A pool robot needs at least 0.2 litre of lift under the front of its deck, so that it sinks level. Measure from the pump's upright axis at floor level: x across, y aft, z up. The deck's underside lies at z = 215.8 mm on the axis and rises forward by 4 degrees. In front this flat ends on a curve, at y = -63 in the middle and at y = -50 where x = ±67; beyond it the underside falls by 8 to 9 mm over the next 11 to 15 mm. Two pegs hang from it at x = ±46, y = -44; they are 8 mm across at their tips at z = 196 and thicken upward by 0.6 degree a side. The pump's duct and its seal fill a 67 mm circle round the axis. Leads run below z = 174, and higher too ahead of y = -65. Two round dishes at x = ±95, y = -22 reach in to x = ±70 just under the deck. The piece stays under water at up to 3 m. 60,000 are needed a year.

Lift is volume, so the block fills the room there is: 140 mm wide, from y = -64 to y = -8, and from z = 176 up to the deck. Its top follows the deck's underside, so the lift goes into the deck over a broad face and the pegs only keep it in place. That gives about 0.25 litre, or 2.5 N before the foam's own weight.

Closed-cell foam does not fill with water. It is pressed and blown in a shut mould, which forms the sloping top and the recess at once and asks for 1 degree of draft. The recess round the duct starts at 70 mm across and opens upward, about 2 mm clear of the seal. The two holes are 7 mm at the bottom and widen with the pegs. At the pegs' tips they are about 0.6 mm too small, so the foam grips and needs no glue. How much it shrinks at 3 m must be tested.

The model, in build123d:

```python
"""Front float. It lies against the deck, and reaches round the duct. Origin: at floor level, 12 mm aft of the pump's axis"""

import functools
import math
from build123d import *

WALL = 2.5
DRAFT = 1.0
FINE_DRAFT = 0.6
SIDES = (1, -1)
PUMP_Y = -12
DUCT_SEAL = (58, 67)
SEAM = ((0, -128, 161), (50, -128, 161), (95, -128, 161), (120, -129, 160), (126, -127, 167), (141, -106, 174), (148, -72, 178),
        (147, -15, 178), (145, 50, 178), (142, 105, 178), (136, 159, 178), (103, 162, 178), (50, 162, 178), (0, 162, 178))
CHIN = ((0, -136, 174), (50, -135, 173), (93, -132, 167), (120, -130, 161), (126, -127, 168), (141, -106, 175), (148, -72, 179),
        (147, -15, 179), (145, 50, 179), (142, 105, 179), (136, 159, 179), (103, 162, 179), (50, 162, 179), (0, 162, 179))
WAIST = ((0, -135, 176), (48, -132, 177), (88, -124, 180), (108, -116, 187), (121, -107, 193), (134, -94, 197), (141, -70, 198),
         (141, -15, 197), (140, 50, 197), (137, 102, 196), (129, 146, 195), (98, 159, 196), (48, 160, 196), (0, 160, 196))
BROW = ((0, -117, 206), (46, -116, 206), (84, -112, 206), (103, -107, 206), (114, -101, 206), (125, -89, 206), (132, -68, 206),
        (132, -15, 206), (131, 50, 206), (128, 98, 205), (120, 137, 204), (90, 152, 204), (44, 154, 204), (0, 154, 204))
CROWN = ((0, -103, 211), (42, -102, 211), (76, -98, 211), (94, -93, 211), (104, -87, 211), (113, -77, 211), (119, -58, 211),
         (121, -12, 212), (120, 46, 212), (117, 86, 212), (107, 116, 211), (78, 130, 210), (39, 135, 210), (0, 136, 210))
FOOT = ((0, -87, 214), (36, -86, 214), (64, -81, 214), (80, -74, 214), (89, -65, 214), (97, -52, 214), (103, -32, 214),
        (102, 0, 214), (99, 36, 215), (96, 70, 217), (85, 88, 218), (62, 95, 217), (31, 97, 217), (0, 97, 217))
DECK = ((0, -76), (30, -75), (54, -70), (68, -63), (76, -55), (82, -43), (86, -26), (88, 0), (87, 30), (86, 62), (77, 79), (56, 87), (28, 89), (0, 89))
DECK_Z, DECK_TILT = 217.5, 4  # height of the deck's upper face at y = 0, and its slope in degrees, rising forward
FRONT_FLOAT, FRONT_FLOAT_Z, FLOAT_PEG = (70, -76, -20), 176, (46, -56, 8)


def slope(degrees):
    return math.tan(math.radians(degrees))


def spot(axis, u, v, w):
    """The point w along an axis, with (u, v) across it: y and z for "x", x and z for "y", x and y for "z"."""
    return Vector({"x": (w, u, v), "y": (u, w, v), "z": (u, v, w)}[axis])


def outline_edges(corners, axis, w, inset=0.0):
    """Lines and arcs round corners (u, v) or (u, v, radius), moved inward by inset."""
    points = [Vector(c[0], c[1]) for c in corners]
    after = points[1:] + points[:1]
    hand = math.copysign(1, sum(a.cross(b).Z for a, b in zip(points, after)))
    rounds = []
    for k, (corner, p) in enumerate(zip(corners, points)):
        a, b = (p - points[k - 1]).normalized(), (after[k] - p).normalized()
        p += Vector(0, 0, hand).cross(a + b) * (inset / (1 + a.dot(b)))
        if len(corner) == 2:
            rounds.append([p])
            continue
        r, half = corner[2] - inset * math.copysign(1, a.cross(b).Z * hand), math.radians(a.get_angle(b)) / 2
        rounds.append([p - a * r * math.tan(half), p + (b - a).normalized() * (r / math.cos(half) - r), p + b * r * math.tan(half)])
    rounds = [[spot(axis, p.X, p.Y, w) for p in group] for group in rounds]
    edges = []
    for group, following in zip(rounds, rounds[1:] + rounds[:1]):
        if len(group) == 3:
            edges.append(Edge.make_three_point_arc(*group))
        if (following[0] - group[-1]).length > 1e-6:
            edges.append(Edge.make_line(group[-1], following[0]))
    return edges


def outline(corners, axis, w, inset=0.0):
    return Wire(outline_edges(corners, axis, w, inset))


def ruled(near, far):
    """The solid between two like outlines, with true planes and cones where it has them."""
    faces = [Face(Wire(near)), Face(Wire(far))]
    for a, b in zip(near, far):
        if a.geom_type == GeomType.LINE:
            faces.append(Face(Wire.make_polygon([a @ 0, a @ 1, b @ 1, b @ 0])))
        elif (b.arc_center - a.arc_center).cross(a.normal()).length < 1e-6:
            faces.append(Face.revolve(Edge.make_line(a @ 0, b @ 0), math.degrees(a.length / a.radius), Axis(a.arc_center, a.normal())))
        else:
            faces.append(Face.make_surface_from_curves(a, b))
    return Solid(Shell(faces)).fix()


def oblong(u0, u1, v0, v1, r=0):
    return [(u, v, r) if r else (u, v) for u, v in ((u0, v0), (u1, v0), (u1, v1), (u0, v1))]


def both_sides(half):
    """An outline from its left half."""
    return [*half, *((-c[0], *c[1:]) for c in half[::-1])]


def prism(corners, axis, start, end, draft=0.0, inset=0.0):
    """An outline drawn along an axis from start to end, narrowing by the draft."""
    if not draft:
        return Solid.extrude(Face(outline(corners, axis, start, inset)), spot(axis, 0, 0, end - start))
    return ruled(outline_edges(corners, axis, start, inset), outline_edges(corners, axis, end, inset + abs(end - start) * slope(draft)))


def rods(places, axis, d, start, end, draft=0.0):
    """Round bosses, pins or holes along an axis, d across at start and narrowing by the draft."""
    way, length = spot(axis, 0, 0, end - start), abs(end - start)
    planes = [Plane(spot(axis, u, v, start), z_dir=way) for u, v in places]
    if draft:
        return [Solid.make_cone(d / 2, d / 2 - length * slope(draft), length, plane) for plane in planes]
    return [Solid.make_cylinder(d / 2, length, plane) for plane in planes]


def cut(*tools):
    add([t for tool in tools for t in (tool if isinstance(tool, list) else [tool])], mode=Mode.SUBTRACT)


def ring(half):
    """The closed, symmetric cubic curve of a row of control points, in six pieces."""
    points = [Vector(p) for p in (*half, *both_sides(half)[len(half) + 1:])]
    points += points[1:2]
    joints = [(points[k - 1 if k else -3] + points[k] * 4 + points[k + 1]) / 6 for k in range(len(points) - 1)]
    breaks, edges = (0, 7, 10, 13, 16, 19, 26), []
    for a, b in zip(breaks, breaks[1:]):
        poles = [joints[a], (points[a] * 2 + points[a + 1]) / 3, *points[a + 1:b], (points[b] * 2 + points[b - 1]) / 3, joints[b]]
        edges.append(Edge.make_bspline(poles, [a] * 3 + list(range(a, b + 1)) + [b] * 3, 3))
    return Wire(edges)


def moved(half, inward=0.0, down=0.0, level=None):
    """A row of control points moved inward in plan, and down or to one level."""
    row = [(-half[1][0], half[1][1]), *half, (-half[-2][0], half[-2][1])]
    out = []
    for a, (x, y, z), b in zip(row, half, row[2:]):
        along = Vector(b[0] - a[0], b[1] - a[1]).normalized()
        out.append((x - along.Y * inward, y + along.X * inward, z - down if level is None else level))
    return out


def hull(*bands, ends=()):
    """A solid bounded by bands, each lofted through its rows, and by flat ends."""
    faces = [face for rows in bands for face in Shell.make_loft([ring(row) for row in rows], ruled=len(rows) == 2).faces()]
    return Solid(Shell(faces + [Face(ring(row)) for row in ends])).fix()


def deck_z(y):
    return DECK_Z - y * slope(DECK_TILT)


def top_bands(walls):
    """Bands of the top covers from the seam up to the deck, so many walls under their outside."""
    steps = ((SEAM, 1.05, 0), (CHIN, 1.1, 0), (WAIST, 1, 0.35), (BROW, 0.65, 0.8), (CROWN, 0.25, 1))
    seam, chin, waist, brow, crown = (moved(row, a * walls * WALL, b * walls * WALL) for row, a, b in steps)
    wall = walls * WALL
    foot = [(x, y + 0.3 * wall, z - 1.05 * wall) for x, y, z in FOOT]
    deck = [(x, y + 0.25 * wall, deck_z(y + 0.25 * wall) - wall) for x, y in DECK]
    return [(seam, chin), (chin, waist), (waist, brow), (brow, crown, foot), (foot, deck)]


@functools.cache
def top_body(walls):
    """The top covers as one solid, so many walls under their outside; a funnel closes it under the seam."""
    bands = top_bands(walls)
    rim = moved(SEAM, 2 * WALL)
    floor = moved(SEAM, 2 * WALL, level=150)
    return hull(*bands, (rim, bands[0][0]), (floor, rim), ends=(floor, bands[-1][1]))


half, front, rear = FRONT_FLOAT
with BuildPart() as block:
    add(prism(oblong(-half, half, front, rear, 8), "z", FRONT_FLOAT_Z, 226, DRAFT) & top_body(1.04))
    cut(rods([(0, PUMP_Y)], "z", DUCT_SEAL[1] + 3, FRONT_FLOAT_Z, 226, -DRAFT), rods([(s * FLOAT_PEG[0], FLOAT_PEG[1]) for s in SIDES], "z", FLOAT_PEG[2] - 1, FRONT_FLOAT_Z, 226, -FINE_DRAFT))

result = block.part
```
